Once the cutting depth is set, the gearbox must be locked to the side plates of its carriage, one lock on each side. That makes 400 a year.

Start from the gearbox's face. It is aluminium, with an M12 hole tapped 21 mm deep. The side plate begins 10 mm further out and is 8 mm thick. It has a curved slot 13 mm wide, along which the lock moves when the depth changes. An M12 flange nut, 12 mm high, goes outside the plate and is undone at every change of depth.

At a stall, the blade's force tries to slide each lock along its slot with about 1.8 kN. Take a friction of 0.15 on the plate. Mud and water reach everything here.

Two faces grip the plate, so holding 1.8 kN at a friction of 0.15 takes 1.8 / (2 × 0.15) = 6 kN of clamping.

That force should not pull on the aluminium thread each time the nut is tightened. The stud therefore has a 22 mm collar, 10 mm long, that fills the gap between gearbox and plate. The nut squeezes the plate against this collar, and the force closes within the steel. On the M12 thread's 84 mm² it is only 71 MPa, which C45 bears with ease.

The inner end has 14.5 mm of thread and a 9.4 mm relief, so the collar seats flat on the gearbox. The outer thread starts inside the plate, so the nut can always pull down, and it ends flush with the nut. A 6 mm hexagon socket in that end drives the stud home. It goes in with thread locker, so that it stays in the gearbox when the nut is undone.

It is turned from bar, the socket is broached, and it is zinc-plated and passivated. Blackening would hardly keep off rust in mud and water, and the nut would seize on a rusty thread. The zinc is 5 to 8 µm thick. At 8 µm it adds 4 × 8 = 32 µm to the thread's pitch diameter, and a 6g thread of M12 has 34 µm of room. Thread locker cures slowly between zinc and aluminium, so an activator goes on first.

The model, in CadQuery:

```python
"""Clamp stud."""

from math import cos, radians
import cadquery as cq

PLATE_IN = 102
FACE_Y = 92
STUD_END, STUD_COLLAR, STUD_SOCKET = 30, 22, (6, 5)
EDGE = 1
COLLAR_END = PLATE_IN - FACE_Y

# M12 threads from -18 to -3.5 and from STUD_END to 14: cut to 6g, before zinc plating of 5 to 8 µm
profile = [
    (0, -18),
    (12 / 2 - EDGE, -18),
    (12 / 2, -18 + EDGE),
    (12 / 2, -3.5),
    (9.4 / 2, -3.5),
    (9.4 / 2, 0),
    (STUD_COLLAR / 2 - EDGE, 0),
    (STUD_COLLAR / 2, EDGE),
    (STUD_COLLAR / 2, COLLAR_END - EDGE),
    (STUD_COLLAR / 2 - EDGE, COLLAR_END),
    (12 / 2, COLLAR_END),
    (12 / 2, STUD_END - EDGE),
    (12 / 2 - EDGE, STUD_END),
    (0, STUD_END),
]

# hexagon socket, with a round bore below it
hexagon = (
    cq.Workplane("XY", origin=(0, 0, STUD_END - STUD_SOCKET[1]))
    .polygon(6, (STUD_SOCKET[0] + 0.05) / cos(radians(30)))
    .extrude(STUD_SOCKET[1])
)
bore = (
    cq.Workplane("XY", origin=(0, 0, STUD_END - STUD_SOCKET[1] - 2))
    .circle(STUD_SOCKET[0] / 2)
    .extrude(STUD_SOCKET[1] + 2)
)

result = (
    cq.Workplane("XZ")
    .polyline(profile)
    .close()
    .revolve(360, (0, 0), (0, 1))
    .cut(bore)
    .cut(hexagon)
)
```
